A round gear housing beside a wearer's knee is open toward the leg, where a fork comes out and swings through 125.5°. Fingers and cloth must be kept out at every angle. Design the closure. Datum: the knee axis and the fork's mounting face; mm.

- The housing's round rim is 115 across inside and 120 outside, and ends 2 behind the mounting face, seen from the leg. Toward the thigh a cover plate takes its place, its face 1 in front of the mounting face, with an opening 121 across; a fixed metal frame lies 2 behind the mounting face there.
- A fixed round flange, 48 across, stands in the middle.
- The fork is a curved bar 14 wide on a 46 radius. It spans 36° to each side of its middle and has round ends.
- Two M3 threads in the fork's mounting face lie at 35 radius, 14° to each side of the same middle.
- Free depth from the mounting face toward the leg: 8, but only 2.5 just outside the fork's middle, where a release knob 6 across is drawn up.
- Load: a fingertip's push, 20 N. No drive force.
- Visible, painted like the housing, and wiped with a damp cloth.
- 50 pieces a year.

If the closure stayed with the housing, the fork would need a long open slot to swing in. I fix it to the fork instead, so it turns along and the only opening is the fork's own outline.

That makes it a flat disc 119 mm across, with a 49 mm hole round the fixed flange: 1 mm of gap to the cover plate and 0.5 mm at the middle. Elsewhere the disc laps 2 mm over the housing's rim with 2 mm between them, too little for a fingertip. But a fold of trouser cloth, about 1.5 mm thick, can slip in there, so as drawn the closure doesn't keep cloth out. The housing's rim must be made 1.5 mm longer toward the disc, which leaves 0.5 mm. The curved slot is 14.5 mm wide, 0.25 mm clear of the fork on each side. Outside the slot a 6.25 mm rim keeps the disc in one piece.

It carries no drive force, only the fingertip's 20 N. On its two screws alone it would be far too limp for that: as a strip 70 mm wide and 89 mm long, its far edge gives way at 3 × 2200 × 47 / 89³ = 0.44 N/mm. But after 2 mm, at about 1 N, it meets the housing's rim or the frame, and they take the rest. So 2 mm of ABS is enough, and it stays 0.5 mm clear of the raised release knob. ABS takes paint well. It is routed from sheet without tooling; a laser would melt its edges and give off hydrogen cyanide. Two 3.4 mm holes take the M3 screws, with 2 mm of material left between hole and slot. Those screws must go in without liquid thread locker, which cracks ABS.

The part in build123d (millimetres):

```python
"""Fork guard. It turns with the fork and closes the gear housing toward the leg, so that no slot opens and shuts.

Its origin is on the knee axis, in the face toward the leg. The face at z = 2 lies on the fork's mounting face; the fork's middle is toward -Y.
"""

import math
from build123d import *

BAR_W = 18
BAR_X = -4  # the leg brace's side bars, one of which the fork grips, run ahead of the knee axis
BOW = 6
SOCKET_D = 48
FORK_R = 46
FORK_W = 14
FORK_PLAY = 0.2
PAD_D = 12
PIN_FLAT = 3.5
GUARD_T = 2
GUARD_GAP = 0.5
GUARD_SCREW_R = 35
GUARD_SCREW_ANGLE = 14
DRUM_R = 60
CLEAR = {2: 2.4, 2.5: 2.9, 3: 3.4, 4: 4.5, 5: 5.5}
BAR_FRONT, BAR_REAR = BAR_X - BAR_W / 2, BAR_X + BAR_W / 2
ARM_ANGLE = math.degrees(math.asin((BAR_FRONT - BOW - PIN_FLAT - FORK_PLAY) / FORK_R))
FINGER_ANGLE = math.degrees(math.asin((BAR_REAR - BOW + PAD_D / 2 + FORK_PLAY) / FORK_R)) - ARM_ANGLE


def polar(radius, angle):
    return radius * math.cos(math.radians(angle)), radius * math.sin(math.radians(angle))


def at(points, z):
    return [Pos(x, y, z) for x, y in points]


def drill(places, d, depth):
    with Locations(*places):
        Hole(d / 2, depth)


GUARD_SCREWS = [polar(GUARD_SCREW_R, way * GUARD_SCREW_ANGLE - 90) for way in (-1, 1)]

with BuildPart() as guard:
    with BuildSketch():
        Circle(DRUM_R - GUARD_GAP)
        Circle(SOCKET_D / 2 + GUARD_GAP, mode=Mode.SUBTRACT)
        SlotArc(CenterArc((0, 0), FORK_R, -90 - FINGER_ANGLE, 2 * FINGER_ANGLE), FORK_W + GUARD_GAP, mode=Mode.SUBTRACT)
    extrude(amount=GUARD_T)
    drill(at(GUARD_SCREWS, 0), CLEAR[3], GUARD_T)

result = guard.part
```
